- Fixed on a 3 mm push rod that moves up and down inside an animated figure. The same part serves in two places.
- Upper place: its top face lifts a crank pin of 3 mm wire. The pin lies across the rod, 4.0 mm from the rod's axis at mid-stroke and 4.5 mm at the ends.
- Lower place: it stops the rod from dropping through a 4.5 mm hole in a steel plate when the drive is taken out.
- The rod has a groove for the fixing at each place, 3 mm wide and 2.4 mm in diameter at its root.
- The neighbouring rods are 14.2 and 18 mm away, axis to axis.
- Lift: about 4 N, up to two strokes a second, some 4 million a year, unlubricated.
- 660 a year.

The pin rubs on the collar at every stroke, so I want a metal that runs dry against stainless wire and turns cheaply. Free-cutting brass does both, and at 660 a year one part for both places keeps the lathe on a single set-up.

The diameter is 13 mm. At the ends of the stroke the pin's line of contact is 4.5 mm from the axis, 2 mm inside the rim; a 9 mm collar would have it on the very edge. The same face covers the 4.5 mm hole generously. The nearest rod keeps about 6 mm of air.

The bore is 3.1 mm, a sliding fit. At 7 mm long the collar has 2 mm of brass above and below an M3 thread at mid-length, drilled right across. A set screw there enters the rod's groove, so the collar can't creep even if the screw loosens a little.

The model, in CadQuery:

```python
"""Rod collar. Lifts the crank's pin, which the arm's weight keeps on it."""

import cadquery as cq

WIRE_HOLE = 3.1
COLLAR_D = 13
COLLAR_L = 7

collar_screw = (
    cq.Workplane("XZ", origin=(0, -COLLAR_D / 2, -COLLAR_L / 2))
    .circle(3 / 2)  # M3
    .extrude(-COLLAR_D)
)

collar = (
    cq.Workplane("XY")
    .circle(COLLAR_D / 2)
    .circle(WIRE_HOLE / 2)
    .extrude(-COLLAR_L)
    .cut(collar_screw)
)

result = collar
```
